Left wall of the inner frame of a small tracked robot. It hangs on two studs and carries the equipment case.

- Datum: front stud axis; y rearward, z up.
- M8 studs at (0, 0) and (135, 0).
- Cross members end in flanges against the inner face, with M3 threads at (21.2, 17.1), (29.3, 23.0), (16.5, 0.5), (27.5, 0.5), (43.5, 27), (54.5, 27), (197, 9.5) and (197, 20.5).
- A top plate lies at z = 73. Its M3 clearance hole is at y = 149, 10 mm inboard of the wall's outer face.
- M4 bolts rise through wall and top plate into the case at y = 83 and 187, 11 mm inboard.
- Sensor leads must pass through the wall below the case.
- Load: half of a 4 kg body, and up to 40 N upward from a soil probe.
- Damp greenhouse air.
- 5 a year.

The wall needs a flat face for studs and cross members and a ledge for the top plate and case. One laser-cut sheet with one fold gives both. I use 2 mm aluminium 5052-H32, which folds at a 2 mm inside radius and stands damp air.

The ledge is 18 mm wide and 122 mm long, so the case bolts at 11 mm inboard lie well clear of the fold. It has 4.5 mm holes for these bolts and one 4.2 mm hole for a clinch nut, because 2 mm of aluminium is too thin for a good M3 thread. That hole is drilled after folding.

The cross members bring their own threads, so the wall has plain 3.4 mm holes for them and 8.5 mm holes for the studs. Three windows with 5 mm corners let leads through and save weight. The ledge also has a notch 42 mm long and 9.5 mm deep. Only the right wall needs it; it comes here with the mirrored shape.

CAD program (CadQuery, mm):

```python
"""Left side. x = 0 is its outer face and +x points inboard; the brief's datum, the front stud axis, lies at y = -105, z = 116."""

import math
import cadquery as cq

SIDES = (-1, 1)  # left, right
SHEET = 2  # every plate and bracket
BEND_R = 2  # inside radius of every fold
FOLD = SHEET + BEND_R  # from a fold's outer face to where the flat begins
M3_HOLE = 3.4
M4_HOLE = 4.5
M8_HOLE = 8.5
CLINCH_HOLE = 4.2
CORNER_R = 5
TAB_R = 2
STUD_Y = (-105, 30)
STUD_Z = 116
FRAME_X, FRAME_TOP, FRAME_FLANGE = 73, 189, 18
FRAME_FLANGE_Y, FLANGE_NOTCH = (-30, 92), (12, 42, 9.5)  # middle, length and depth: the probe's stepper is lowered through the right wall's notch; the left wall's is only its mirror image
FRAME_OUTLINE = [(-42, 152), (-73, 152), (-105, 129), (-118, 117), (-98, 76), (-83, 76), (-62, 99), (84, 99), (104, 114), (104, 150), (82, 164), (92, 176)]
FRAME_WINDOWS = [((-22, 122), (68, 24)), ((63, 123), (34, 26)), ((24, 158), (76, 24))]
CROSS_HOLE_DEPTH = 10
NOSE_Y = -105
NOSE_Z = 130
NOSE_SLOPE = 36
NOSE_HOLES = (19, 29)
CROSS_PITCH = 11
DECK, REAR_PLATE = (-56, 153), (102, 131)  # middle of the outer face
CHIN_Z = 126.5
CHIN_FLANGE = -83
TOP_SCREWS = [(s * 63, 44) for s in SIDES]
CASE_BOLTS = [(x, y) for x in (-62, 62) for y in (-22, 82)]

NOSE = cq.Location((0, NOSE_Y, NOSE_Z), (NOSE_SLOPE, 0, 0))
CROSS = cq.Location((0, *REAR_PLATE), (-90, 0, 0))
CHIN = cq.Location((0, CHIN_FLANGE, CHIN_Z))
CROSS_HOLES = (-CROSS_PITCH / 2, CROSS_PITCH / 2)
FRAME_SCREWS = [(frame * cq.Location((0, y, -CROSS_HOLE_DEPTH))).toTuple()[0][1:] for frame, ys in ((NOSE, NOSE_HOLES), (CROSS, CROSS_HOLES), (CHIN, CROSS_HOLES)) for y in ys]
DECK_SCREWS = [(DECK[0] + y, DECK[1] - CROSS_HOLE_DEPTH) for y in CROSS_HOLES]

(front, rear), top = FRAME_FLANGE_Y, FRAME_TOP - FOLD

# The wall, with only the corners below the fold rounded
wall = (
    cq.Workplane("YZ")
    .polyline([(rear, top), (front, top), (front, top - FOLD), *FRAME_OUTLINE])
    .close()
    .extrude(SHEET)
    .edges("|X")
    .filter(lambda e: e.Center().z < top - FOLD - 1)
    .fillet(CORNER_R)
)
for centre, size in FRAME_WINDOWS:
    window = cq.Workplane("YZ").center(*centre).rect(*size).extrude(SHEET).edges("|X").fillet(CORNER_R)
    wall = wall.cut(window)
wall = (
    wall.pushPoints([(y, STUD_Z) for y in STUD_Y])
    .circle(M8_HOLE / 2)
    .cutBlind(SHEET)
    .pushPoints(FRAME_SCREWS + DECK_SCREWS)
    .circle(M3_HOLE / 2)
    .cutBlind(SHEET)
)

# The right-angle fold along the top
c = math.sqrt(0.5)
fold = (
    cq.Workplane("XZ", origin=(0, front, 0))
    .moveTo(0, top)
    .threePointArc((FOLD - FOLD * c, top + FOLD * c), (FOLD, FRAME_TOP))
    .lineTo(FOLD, FRAME_TOP - SHEET)
    .threePointArc((FOLD - BEND_R * c, top + BEND_R * c), (SHEET, top))
    .close()
    .extrude(front - rear)
)

# The top flange, notched in its free edge
flange = (
    cq.Workplane("XY", origin=(0, 0, FRAME_TOP))
    .moveTo(FOLD, front)
    .rect(FRAME_FLANGE - FOLD, rear - front, centered=False)
    .extrude(-SHEET)
    .moveTo(FRAME_FLANGE, FLANGE_NOTCH[0])
    .rect(2 * FLANGE_NOTCH[2], FLANGE_NOTCH[1])
    .cutBlind(-SHEET)
    .edges("|Z and (not <X)")
    .fillet(TAB_R)
    .pushPoints([(FRAME_X - x, y) for x, y in CASE_BOLTS if x > 0])
    .circle(M4_HOLE / 2)
    .cutBlind(-SHEET)
    .pushPoints([(FRAME_X - x, y) for x, y in TOP_SCREWS if x > 0])
    .circle(CLINCH_HOLE / 2)
    .cutBlind(-SHEET)
)

result = wall.union(fold).union(flange)
```
